- One of three jaws, 120° apart, that close on the axis of a lathe chuck. It grips 5 to 45 mm bar from outside and 40 to 100 mm bores from inside.
- Datum: spindle axis and chuck face, with the jaw set on 23 mm bar.
- Slot: 20 mm wide, open at the rim (radius 62.5). Two ribs, 13.5 mm apart, lie 4 to 12 mm below the face.
- Drive: a spiral below, 7 mm pitch, thread 3.5 mm wide, crest 16 mm deep, groove floor 19.5 mm. Thread middles cross this slot at radius 25.4, 32.4, 39.4 and 46.4. Flank radii run from 24.2 to 48.7 mm.
- Load: 10.3 kN, anywhere on the gripping face, on two teeth at least.
- Room: 31 mm in front of the face; a 175 mm circle when opened for 45 mm bar.
- A fitter must tell it from the jaws of the other two slots.
- Wet chips, 4,500 rpm.
- Quantity: 3,000 a year.

Bar and rings need opposite faces. The nose is a 120° wedge, so three of them can meet at the centre, with a serrated face hollowed to R11.5. Two outward steps at 24.8 and 45 mm radius cover bores of 32 to 120 mm. The nose is 0.05 mm tighter in front, so it closes there first.

Side grooves 8.04 mm high run on the ribs; their R1 corners spare the web. Six crescent teeth, 3.4 mm thick, enter the spiral. The hollow flank is R50 and the round one R23, just beyond the spiral's own extremes, so each touches near its middle on every turn. With two teeth loaded, root bending is about 290 MPa.

The blank is forged 16MnCr5, milled and case hardened against wear. Guides and teeth are ground, then the gripping faces under load in the chuck; round reliefs at the step roots give the wheel room. One dot in each groove marks slot 1.

The model, in build123d:

```python
"""First jaw."""

from math import cos, pi, radians, sin, sqrt, tan
from build123d import *

PLAY = 0.04
EDGE = 0.5
FILLET = 0.5
BODY_R = 62.5
RIM_EDGE = 1.2
SLOT_ANGLES = (0, 120, 240)
SLOT_W = 20
TEE_W = 21.5
RIB_FRONT_Z = -4
RIB_BACK_Z = -12
DOT_PLACES, DOT_R = (53.5, 56, 58.5), 0.8  # one, two or three dots pair each jaw with its slot
PITCH = 7
THREAD_START = 25.4
LEAD = PITCH / (2 * pi)  # mm a radian
JAW_W, WEB_W = SLOT_W - PLAY, 11
GUIDE_Z, GUIDE_W, GUIDE_FILLET = (RIB_FRONT_Z + RIB_BACK_Z) / 2, RIB_FRONT_Z - RIB_BACK_Z + PLAY, 1
JAW_TOP, JAW_BASE_Z = 19.5, -15.7
NOSE_R, NOSE_APEX, NOSE_ANGLE = 11.5, 10.6, 30
NOSE_TAPER = 0.05  # ground under load in the chuck, so that the noses close first at the front
STEPS = [(24.8, 11.5, 37.5), (45, 3, 57.7)]  # riser's radius, height of the pad below it, the pad's outer radius
PAD_H, STEP_EDGE, EDGE_RUN_OUT = 1, 0.8, 2.3
GRIP_DEPTH, GRIP_H = 0.9, 4.6
RELIEF_R, RELIEF_ANGLE = 1.25, 25  # round-bottomed for a ball mill
SERRATIONS, SERRATION_PITCH, SERRATION_Z, SERRATION_DEPTH = 7, 4.4, -10, 1.3
SERRATION_PLACES = [SERRATION_Z + n * SERRATION_PITCH for n in range(SERRATIONS)] + [JAW_TOP]
TEETH, TOOTH_W, TOOTH_Z = 6, 3.4, -18.8
HOLLOW_R, ROUND_R = 50, 23  # tooth flanks, to suit the outermost and the innermost turn
DOWN = (Align.CENTER, Align.CENTER, Align.MAX)


def polar(r, angle):
    return Vector(r * cos(radians(angle)), r * sin(radians(angle)))


def tooth_places(jaw):
    """Each jaw's teeth stand a third of a pitch further out than the last one's."""
    return [THREAD_START + PITCH * (n - 1.5 + SLOT_ANGLES[jaw - 1] / 360) for n in range(TEETH)]


def side_edges():
    """Start, end and height of the chamfers along a jaw's pads and the lands beyond them."""
    for (riser, pad, pad_r), outer in zip(STEPS, (STEPS[1][0], BODY_R)):
        for start, end, z in ((riser, pad_r, pad), (pad_r + PAD_H, outer, pad - PAD_H)):
            yield sqrt((start + EDGE_RUN_OUT) ** 2 - (JAW_W / 2) ** 2), end, z


def turned(*points):
    """The half section of a round piece, from (radius, z) corners."""
    with BuildSketch(Plane.XZ) as section:
        Polygon(*points, align=None)
    return section.sketch


number = 1

shoulder = NOSE_APEX + JAW_W / 2 * tan(radians(NOSE_ANGLE))
stairs, top = [(NOSE_R + NOSE_TAPER, TOOTH_Z), (NOSE_R, JAW_TOP)], JAW_TOP
for riser, pad, pad_r in STEPS:
    stairs += [(riser - STEP_EDGE, top), (riser, top - STEP_EDGE), (riser, pad), (pad_r, pad), (pad_r + PAD_H, pad - PAD_H)]
    top = pad - PAD_H
stairs += [(BODY_R - RIM_EDGE, top), (BODY_R, top - RIM_EDGE), (BODY_R, TOOTH_Z)]
# The round-rooted gaps between the crescent teeth, which are centred on the line along which the spiral pushes
with BuildPart() as gaps:
    with BuildSketch(Plane.XY.offset(TOOTH_Z)):
        Rectangle(3 * BODY_R, TEE_W)
        for x in tooth_places(number):
            with BuildSketch(mode=Mode.SUBTRACT):
                with Locations((x + TOOTH_W / 2 - ROUND_R, LEAD)):
                    Circle(ROUND_R)
                with Locations((x - TOOTH_W / 2 - HOLLOW_R, LEAD)):
                    Circle(HOLLOW_R, mode=Mode.SUBTRACT)
    extrude(amount=JAW_BASE_Z - TOOTH_Z)
    fillet(gaps.edges().filter_by(GeomType.CIRCLE).group_by(Axis.Z)[-1], FILLET)
with BuildPart() as jaw:
    with BuildSketch(Plane.XY.offset(TOOTH_Z)):
        Polygon((NOSE_APEX, 0), (shoulder, -JAW_W / 2), (BODY_R + 1, -JAW_W / 2), (BODY_R + 1, JAW_W / 2),
                (shoulder, JAW_W / 2), align=None)
    extrude(amount=JAW_TOP - TOOTH_Z)
    chamfer(jaw.edges().group_by(Axis.Z)[-1], EDGE)
    revolve(turned(*stairs).rotate(Axis.Z, 180), mode=Mode.INTERSECT)
    for start, end, z in side_edges():
        with BuildSketch(Plane.YZ.offset(start - EDGE)):
            with Locations((-JAW_W / 2, z), (JAW_W / 2, z)):
                RegularPolygon(EDGE, 4)
        extrude(amount=end - start + EDGE, mode=Mode.SUBTRACT)
    # A gripping groove in each riser and a grinding relief at its foot
    for riser, pad, _ in STEPS:
        with BuildSketch(Plane.YZ):
            with Locations((riser, pad + GRIP_H)):
                RegularPolygon(GRIP_DEPTH, 4)
            foot, way = Vector(riser, pad), polar(2 * RELIEF_R, RELIEF_ANGLE)
            SlotCenterPoint(foot + way, foot, 2 * RELIEF_R)
        revolve(mode=Mode.SUBTRACT)
    # Guide grooves with round corners, and the jaw's dots in them
    with BuildSketch(Plane.YZ), Locations((0, GUIDE_Z)), GridLocations(JAW_W + WEB_W, 0, 2, 1):
        RectangleRounded(JAW_W, GUIDE_W, GUIDE_FILLET)
    extrude(amount=BODY_R + 1, mode=Mode.SUBTRACT)
    with Locations([(x, 0, GUIDE_Z) for x in DOT_PLACES[:number]]), Locations(Plane.XZ.offset(WEB_W / 2), Plane.ZX.offset(WEB_W / 2)):
        Cone(0, DOT_R, DOT_R, align=DOWN, mode=Mode.SUBTRACT)
    # Serrations and lead-in of the nose
    with BuildSketch(Plane.XZ):
        with Locations([(NOSE_R, z) for z in SERRATION_PLACES]):
            RegularPolygon(SERRATION_DEPTH, 4)
    extrude(amount=JAW_W, both=True, mode=Mode.SUBTRACT)
    add(gaps.part, mode=Mode.SUBTRACT)

result = jaw.part
```
